Design the end piece that connects a robot's upper arm tube to its elbow housing. Measure from the face that seats on the housing's mouth.

- Housing side: a socket of 121 mm bore, 18 mm deep, 134 mm across outside but cut down to 131 mm under a silicone band that covers the screws. Twelve radial M5 screws, evenly spaced, come in 10.5 mm below the mouth. A 4 mm clocking pin, 7 mm below it and midway between two screws, must stand out 3 mm into a notch.
- Arm side: a 6061 tube, 130 mm outside with a 5 mm wall, which begins 24 mm from the face. The joint to it is permanent and must stay straight.
- A loose bundle of power wires passes through. Its bracket needs two M4 threads, 18 mm apart, on a surface 20 mm from the face toward the arm.
- Bending moment: 600 N m at peak.
- Indoors, 0 to 50 °C; 500 a year.

Welding would soften the tube's T6 metal and could tilt the spigot, so this end is finished loose and bonded in. Its plug is 119.7 mm across, leaving 0.15 mm all round for epoxy, and 50 mm long. At 600 N m the bond sees about 600,000 / (π x 60² x 50) = 1.1 MPa. Four 6 mm pins, 25 mm inside the tube's end, back it up; their holes come last, reamed through tube and plug together once the epoxy has cured in a jig, and 0.02 mm under so the pins stay put.

It is turned from thick 6061 tube, which wastes less than bar and expands with the arm. The spigot is 120.9 mm, with a wall of about 9 mm for the M5 threads. The clocking pin's hole goes through that wall, so it too is reamed tight, and the pin cannot drop among the wires.

Outside, the piece comes down from 134 to 130 mm in a blended flare. Inside, a rib 8 mm thick takes the bracket's threads and leaves 82 mm open for the wires.

CAD program (build123d, mm):

```python
"""Upper arm tip."""

import math
from dataclasses import dataclass
from build123d import *

SLIP = 0.04  # off a spigot for a bore of up to 100; a wider one gets 0.1
PIN_PRESS = 0.02  # a through hole is reamed so much under its ISO 2338 m6 pin, as no floor stops the pin
LEAD_IN = 0.5
HEAD_SINK = 0.4  # countersunk heads under a round rim
PITCH = {3: 0.5, 4: 0.7, 5: 0.8, 6: 1, 8: 1.25, 10: 1.5}
TAP_DRILL = {3: 2.5, 4: 3.3, 5: 4.2, 6: 5, 8: 6.8, 10: 8.5}
KEY, KEY_LENGTH, KEY_PROUD, KEY_AT = 4, 8, 3, 7  # the pin that clocks a spigot, and how far inside the mouth it lies


@dataclass(frozen=True)
class Socket:
    """A link's mouth: the next spigot goes in, clocked by a pin, and is held by radial countersunk screws under a band."""
    od: float
    rim: float  # under the band
    bore: float
    depth: float
    edge: float  # from the mouth to the screws
    screw: int
    length: int
    count: int

    spigot = property(lambda s: s.bore - (0.1 if s.bore > 100 else SLIP))


UPPER_ARM_SOCKET = Socket(od=134, rim=131, bore=121, depth=18, edge=10.5, screw=5, length=12, count=12)
UPPER_TUBE = (130, 5)
TUBE_LAP, TUBE_PLAY = 10, 0.3  # the lap is in walls of the tube
UPPER_PIN = (6, 10)
LINK_PINS = 4
TIE_RIB = 8  # inside each tube end, for the tie bracket
TIE_WIDTH = 9
TIE_SCREWS = 18
ELBOW_END = 24
UP = (0, 0, 1)


def polar(radius, angle, z=0.0):
    return radius * math.cos(math.radians(angle)), radius * math.sin(math.radians(angle)), z


def circle_of(diameter, count, z, start=0.0):
    return [polar(diameter / 2, start + 360 * k / count, z) for k in range(count)]


def outline(corners, plane=Plane.XZ):
    """A closed sketch through corners: (u, v), (u, v, chamfer) or (u, v, 0, radius)."""
    with BuildSketch(plane, mode=Mode.PRIVATE) as sketch:
        with BuildLine():
            Polyline(*[corner[:2] for corner in corners], close=True)
        make_face()
        for corner in (corner for corner in corners if len(corner) > 2):
            vertex = sketch.vertices().sort_by_distance((*corner[:2], 0))[0]
            chamfer(vertex, corner[2]) if corner[2] else fillet(vertex, corner[3])
    return sketch.sketch


@dataclass(frozen=True)
class Drilled:
    """A hole from a point on a face; blind ones end in the drill's point."""
    at: tuple
    along: tuple
    d: float
    depth: float
    through: bool = False
    tap: float = 0
    pitch: float = 0
    thread: float = 0
    counterbore: tuple = ()
    countersink: float = 0
    reamed: bool = False


def tapped(at, along, size, screwed_in):
    """A blind thread with two pitches to spare under the screw, and two more drilled."""
    thread = math.ceil(screwed_in + 2 * PITCH[size])
    return Drilled(at, along, TAP_DRILL[size], thread + 2 * PITCH[size], tap=size, pitch=PITCH[size], thread=thread)


def tapped_through(at, along, size, depth, **more):
    major, pitch, core = size if isinstance(size, tuple) else (size, PITCH[size], TAP_DRILL[size])
    return Drilled(at, along, core, depth, True, major, pitch, depth, **more)


def hole_body(hole):
    mouth = (hole.tap or hole.d) / 2
    side = [(mouth, 0)]
    if hole.counterbore:
        side = [(hole.counterbore[0] / 2, 0), (hole.counterbore[0] / 2, hole.counterbore[1]), (mouth, hole.counterbore[1])]
    if hole.countersink:
        side = [(hole.countersink / 2, 0), (mouth, hole.countersink / 2 - mouth)]
    if hole.through:
        side += [(mouth, hole.depth), (0, hole.depth)]
    else:
        side += [(mouth, hole.thread), (hole.d / 2, hole.thread)] if hole.tap else []
        side += [(hole.d / 2, hole.depth), (0, hole.depth + 0.3 * hole.d)]
    section = Face(Wire.make_polygon([(0, 0, 0), *[(r, 0, z) for r, z in side]]))
    return Plane(hole.at, z_dir=hole.along) * Solid.revolve(section, 360, Axis.Z)


def drill(holes):
    add([hole_body(hole) for hole in holes], mode=Mode.SUBTRACT)


def screw_angles(socket):
    return [(k + 0.5) * 360 / socket.count for k in range(socket.count)]


def spigot_holes(socket, z, wall=0.0):
    screwed_in = socket.length + HEAD_SINK - (socket.rim - socket.bore) / 2
    places = [(polar(socket.bore / 2, a, z), polar(-1, a), socket.screw) for a in screw_angles(socket)]
    return [tapped_through(*place, wall + 0.5) if wall else tapped(*place, screwed_in) for place in places]


def key_hole(socket, z, wall=0.0):
    return Drilled(polar(socket.bore / 2, 0, z), (-1, 0, 0), KEY - PIN_PRESS if wall else KEY,
                   wall + 0.5 if wall else KEY_LENGTH - KEY_PROUD + 1, bool(wall), reamed=True)


def lap(tube):
    return TUBE_LAP * tube[1]


def pin_holes(end, diameter, wall, z):
    return [Drilled(at, tuple(Vector(-at[0], -at[1]).normalized()), end.pin[0] - PIN_PRESS, wall + 0.5, True, reamed=True)
            for at in circle_of(diameter, LINK_PINS, z, 180 / LINK_PINS)]


@dataclass(frozen=True)
class TubeEnd:
    """Bonded and pinned into a link's tube; z = 0 is the shoulder that seats on the socket's rim."""
    socket: Socket
    tube: tuple
    length: float
    pin: tuple  # diameter and length
    pin_at: float  # from the tube's end
    flare: float  # where it has come down to the tube's diameter
    blend: float
    wall: float  # of the tapped spigot
    rib: float  # bore of the rib that carries the tie bracket
    rib_at: float = 20
    plug_wall: float = 7

    plug = property(lambda end: end.tube[0] - 2 * end.tube[1] - TUBE_PLAY)
    bore = property(lambda end: end.tube[0] - 2 * (end.tube[1] + end.plug_wall))
    tie_radius = property(lambda end: math.sqrt((end.rib + TIE_WIDTH) ** 2 - TIE_SCREWS ** 2) / 2)  # of the line between the bracket's screws

    @property
    def profile(self):
        spigot, tip, top, wide = self.socket.spigot / 2, 0.5 - self.socket.depth, self.length + lap(self.tube), self.socket.bore / 2 - self.wall
        flare = [(self.socket.od / 2, 3), (self.tube[0] / 2, self.flare, 0, self.blend)] if self.flare else []
        near, far = self.rib_at, self.rib_at + TIE_RIB
        return [(wide, tip, LEAD_IN), (spigot, tip, 1), (spigot, 0), (self.socket.od / 2, 0), *flare, (self.tube[0] / 2, self.length),
                (self.plug / 2, self.length), (self.plug / 2, top, 1), (self.bore / 2, top, LEAD_IN), (self.bore / 2, far, 0, 1),
                (self.rib / 2, far, 1), (self.rib / 2, near, LEAD_IN), (wide, near, 0, 1)]

    @property
    def holes(self):
        ties = [tapped_through((-self.tie_radius, side * TIE_SCREWS / 2, self.rib_at), UP, 4, TIE_RIB) for side in (-1, 1)]
        return [*spigot_holes(self.socket, -self.socket.edge, self.wall), key_hole(self.socket, -KEY_AT, self.wall),
                *pin_holes(self, self.plug, self.plug_wall, self.length + self.pin_at), *ties]


UPPER_TIP = TubeEnd(UPPER_ARM_SOCKET, UPPER_TUBE, ELBOW_END, UPPER_PIN, pin_at=25, flare=15, blend=40, wall=9, rib=82)
profile = UPPER_TIP.profile
holes = UPPER_TIP.holes

with BuildPart() as part:
    revolve(outline(profile), Axis.Z)
    if holes:
        drill(holes)

result = part.part
```
